This panel fills the U-shaped opening under a delivery robot's cargo door and forms its service recess. Datum: robot axis at floor level, rear -y, mm.

The rear shell's opening passes x, z = (0, 415), (±84, 461), (±133, 570), (±144, 642). The shell is joined onto your edge from outside, on a cone of radius 203.7 at z = 415 and 208.7 at z = 642, with 3 mm pegs at (±118, 509). Above, the door turns at radius 196; close the gap in front of it at z = 642 to fingers.

The recess's mouth: (±54, 484), (±77, 466), then an arc through (0, 424). Behind it a bracket faces y = -168.5, with M4 threads at (±60, 464) and controls up to 22 across at (±19, 456), which stay when the panel comes off. A 2.5 thick cover lies flush, held by 6 × 3 magnets meeting yours at (±45, 464), y = -184. Shoulder screws, 4 × 5, stand on z = 600 at (±40, -191). 2,000 yearly.

One ABS moulding, 2.5 mm thick, joins the curved panel, the recess and a sill, so nothing has to be lined up later.

The edge runs up to 12 mm behind the shell, as a lap for bonding. Two 3.5 mm holes take the shell's pegs and place it while the bond sets.

The recess floor lies at y = -171, so its 2.5 mm thickness ends right on the bracket, and two M4 screws clamp it there. The holes for the controls are 25 mm, and the panel draws off over them. Its slotted lugs slide onto the shoulder screws, so those two screws are all there is to undo.

At the door a sill runs in to a radius of 198 mm, 2 mm from the door, over 47 degrees each side. Two 10 mm bosses hold the magnets, cored from behind to keep the plastic thin. Three ribs at the recess's rim support the cover and keep it from tipping about its magnets.

CAD program (CadQuery, mm):

```python
"""U panel."""

import math
import cadquery as cq

WALL = 3  # outer shells
THIN = 2.5  # head, panels and liner
BOND = 0.1  # bond line in a lap
DRAFT = math.tan(math.radians(1))
RING_Z, RING_R = 240, 239  # lower edge of the shells
WAIST_Z, WAIST_R = 500, 213.5
BODY_TAPER = 0.011
BELLY_TAPER = 0.022
SILL_Z, SILL_HALF = 642, 47  # door sill and body seam; half the sill's angle
U_INNER = [(0, 415), (48, 427), (84, 461), (112, 510), (133, 570), (144, 642), (146, 665)]  # edge of the rear shell's opening, x and z; the panel runs on behind it
LAP = 12  # covers overlap by this much
PEG_HOLE = 3.5
PANEL_PEG = (118, 509)
HATCH_TOP, HATCH_SIDE, HATCH_LOW = (54, 484), (77, 466), 424  # service cover, x and z
RECESS_Y = -171  # floor of the service recess
SERVICE_X = 19
SERVICE_Z = 456
SERVICE_HOLE = 25  # the rear shell comes off over both
SHELL_LOCK = (60, 464)  # x and z of the two screws in the recess that hold the rear shell on
COVER_RESTS = [(-30, 481.5), (30, 481.5), (0, 426.5)]  # ribs that keep the cover from tipping
MAGNET_X, MAGNET_Z, MAGNET_Y = 45, 464, -184
PLATE_T = 3
FLOOR_Z = 597
FLOOR_TOP = FLOOR_Z + PLATE_T
LUG_W, LUG_T, LUG_RAMP, LUG_SLOT = 14, 2.5, 0.8, 4.8


def both(*points):
    """Each point and its mirror image across the robot's middle."""
    return [(side * p[0], *p[1:]) for p in points for side in (-1, 1)]


BELLY_HIGH = both((40, -191))
HANGER_L = 5  # shoulder that an upper lug slides onto
LUG_FLOAT = (HANGER_L - LUG_T) / 2  # play each way: the rear shell's lower lugs alone set its height and the panel's
DOOR_R = 196
SWITCH_FACE_Y = RECESS_Y + THIN


def at_y(y):
    """A workplane in x and z; it extrudes toward the rear."""
    return cq.Workplane("XZ", origin=(0, y, 0))


def whole(half):
    """A symmetric line from its right half."""
    return [(-x, z) for x, z in half[:0:-1]] + half


def body_r(z):
    """Radius of the outer shells."""
    cone = WAIST_R - BODY_TAPER * (z - WAIST_Z)
    flare = RING_R - WAIST_R + BODY_TAPER * (RING_Z - WAIST_Z)
    return cone + flare * (max(WAIST_Z - z, 0) / (WAIST_Z - RING_Z)) ** 2


def belly_r(z):
    """Radius of the U panel, which sinks in toward its tip."""
    return body_r(SILL_Z) - WALL - 2 * BOND - BELLY_TAPER * (SILL_Z - z)


def belly(inset=0.0):
    cone = cq.Solid.makeCone(
        belly_r(380) - inset, belly_r(680) - inset, 300, cq.Vector(0, 0, 380), cq.Vector(0, 0, 1)
    )
    return cq.Workplane(obj=cone)


def screw_slot():
    return (
        cq.Workplane("XY")
        .moveTo(-LUG_SLOT / 2, 0)
        .threePointArc((0, LUG_SLOT / 2), (LUG_SLOT / 2, 0))
        .lineTo(LUG_SLOT / 2 + 1, -8)
        .lineTo(-LUG_SLOT / 2 - 1, -8)
        .close()
        .extrude(5, both=True)
    )


def lug(seat=9):
    """A lug about its screw, with its root toward +y. It is flat on z = 0 from its ramped tip as far as seat, and lies above."""
    sections = []
    for y, ramp in ((-6, LUG_RAMP), (-4, 0), (seat, 0), (80, 0)):
        under = 0.6 * DRAFT * max(y - seat, 0) - ramp
        thick = LUG_T + 0.6 * DRAFT * (y - 4) + under
        section = at_y(y).center(0, thick / 2 - under).rect(LUG_W + 2 * DRAFT * y, thick)
        sections.append(section.val())
    return cq.Workplane(obj=cq.Solid.makeLoft(sections, True)).cut(screw_slot())


def pin(d, start, way, length):
    """A drafted boss or core pin, d across at its start and growing from there."""
    return cq.Solid.makeCone(d / 2, d / 2 + DRAFT * length, length, cq.Vector(*start), cq.Vector(*way))


def hatch_outline(y, grow):
    outline = (
        at_y(y)
        .moveTo(-HATCH_SIDE[0], HATCH_SIDE[1])
        .lineTo(-HATCH_TOP[0], HATCH_TOP[1])
        .lineTo(*HATCH_TOP)
        .lineTo(*HATCH_SIDE)
        .threePointArc((0, HATCH_LOW), (-HATCH_SIDE[0], HATCH_SIDE[1]))
        .close()
        .val()
    )
    return outline.fillet2D(5, outline.Vertices()).offset2D(grow, "arc")[0]


def recess(grow=0.0):
    """The service recess in the U panel."""
    floor = hatch_outline(RECESS_Y + grow, grow - 1)
    mouth = hatch_outline(RECESS_Y - 45, grow + 0.3)
    return cq.Workplane(obj=cq.Solid.makeLoft([floor, mouth], True))


def cover_rests():
    return (
        at_y(RECESS_Y)
        .pushPoints(COVER_RESTS)
        .rect(2.4, 8)
        .extrude(35, taper=0.7)
        .intersect(belly(THIN + 2 * BOND).intersect(recess(THIN / 2)))
    )


edge = whole([(x + LAP * min(x / 100, 1), z - LAP * max(1 - x / 140, 0)) for x, z in U_INNER[:-1]])
panel = (
    at_y(-100)
    .spline(edge)
    .close()
    .extrude(150)
    .intersect(belly())
    .cut(belly(THIN).cut(recess(THIN)))
    .cut(recess())
)
for x in (-SERVICE_X, SERVICE_X):
    panel = panel.cut(pin(SERVICE_HOLE, (x, SWITCH_FACE_Y, SERVICE_Z), (0, -1, 0), THIN))
for x, z in both(SHELL_LOCK):
    panel = panel.cut(pin(5, (x, SWITCH_FACE_Y, z), (0, -1, 0), THIN))
panel = panel.union(cover_rests())
panel = panel.cut(at_y(0).pushPoints(both(PANEL_PEG)).circle(PEG_HOLE / 2).extrude(260))

for x in (-MAGNET_X, MAGNET_X):  # magnet bosses, cored from behind
    panel = (
        panel.union(pin(10, (x, MAGNET_Y, MAGNET_Z), (0, 1, 0), RECESS_Y - MAGNET_Y + 1))
        .cut(at_y(MAGNET_Y).center(x, MAGNET_Z).circle(6.1 / 2).extrude(-3))
        .cut(pin(5.6, (x, MAGNET_Y + 5, MAGNET_Z), (0, 1, 0), 15))
    )

for x, y in BELLY_HIGH:
    panel = panel.union(
        lug()
        .rotate((0, 0, 0), (0, 0, 1), 180)
        .translate((x, y, FLOOR_TOP + LUG_FLOAT))
        .intersect(belly(THIN / 2))
    )

inner, outer = DOOR_R + 2, belly_r(SILL_Z) - THIN / 2  # the sill keeps fingers out of the door's way
sill = (
    cq.Workplane("XZ")
    .moveTo(inner, SILL_Z - THIN + 0.4)
    .lineTo(outer, SILL_Z - THIN)
    .lineTo(outer, SILL_Z)
    .lineTo(inner, SILL_Z - 0.4)
    .close()
    .revolve(2 * SILL_HALF, (0, 0, 0), (0, 1, 0))
    .rotate((0, 0, 0), (0, 0, 1), -90 - SILL_HALF)
)

result = panel.union(sill)
```
